A loose sheet lid covers a truck's battery bay. It needs stiffening across its width, and it must not slide off when the truck brakes or turns. Two of these parts are fixed under it, one near each end.

Heights are from the side walls' top edges:
- The walls' inner faces are 760.5 mm apart. Beside the rear one, the right-hand wall is a sheet door, whose inner face is 1.7 mm further out.
- The lid's flat underside is at 45 mm. At each side it slopes down at 45°, starting about 368 mm from the centreline.
- Battery leads, up to 270 mm from the centreline, reach up to 13 mm.
- The front one stands 0.7 mm behind a bulkhead that rises to the lid. The lid's front edge is folded down in front of that bulkhead, 3 mm clear of it.
- Someone leans on the lid's middle with 400 N, shared by the two.
- The lid must drop into place by hand.
- 120 a year.

One flat plate can do both jobs if it has the shape of a shallow arch. I cut it from 3 mm S235 and weld it upright under the lid, from behind only: a bead on the front rib's other face would land on the bulkhead and hold the lid up. The front rib's legs stand 0.7 mm from the bulkhead and 1 mm from the walls, so a bead in the corners between these would keep them from going in. I ask the chassis's designer to leave those corners free of weld over their top 30 mm, which is 5 mm further down than the legs reach.

The band across the top is 20 mm deep. Taken alone, without the lid's sheet, it carries 200 N over 760 mm as 38 N m, or 187 MPa, which is under yield. Its lower edge is at 25 mm, 12 mm above the battery leads.

At each end a leg reaches 25 mm down between the walls with 1 mm of play, or 2.7 mm at the door, so the lid cannot move sideways. The front rib's legs also meet the bulkhead, which stops the lid sliding forwards. The lid's folded front edge catches on the same bulkhead and stops it sliding backwards. It comes off only upward. The legs' outer corners taper in by 3 mm over the last 10 mm, which guides the lid in. The upper corners follow its 45° slope.

CAD program (CadQuery, mm):

```python
"""Lid rib, drawn flat: x runs across the truck from its centreline, and y is the height above the floor.

The walls' top edges, from which the brief measures, are at y = 812.
"""

import cadquery as cq

T2 = 1.9
T3 = 3.04
T5 = 4.76
HALF = 385
WALL_IN = HALF - T5
WALL_TOP = 812
LID_TOP = 859


def both(half):
    """A whole outline from its half on the +x side."""
    return [*half, *[(-x, y) for x, y in reversed(half)]]


def make_lid_rib():
    """Its legs reach down between the side walls, and the front one lies behind the bulkhead: the lid only comes off upward."""
    # Welded to the lid from behind only; the corners between bulkhead and walls must be kept free of weld down to y = 782, 5 below the legs
    top = LID_TOP - T2
    return (
        cq.Workplane("XY")
        .polyline(both([
            (330, top - 20),
            (345, WALL_TOP - 25),
            (WALL_IN - 4, WALL_TOP - 25),
            (WALL_IN - 1, WALL_TOP - 15),
            (WALL_IN - 1, top - 15),
            (WALL_IN - 16, top),
        ]))
        .close()
        .extrude(T3)
        .edges("|Z").filter(lambda e: abs(e.Center().x) < 331).fillet(15)
        .edges("|Z and <Y").fillet(3)
    )


result = make_lid_rib()
```
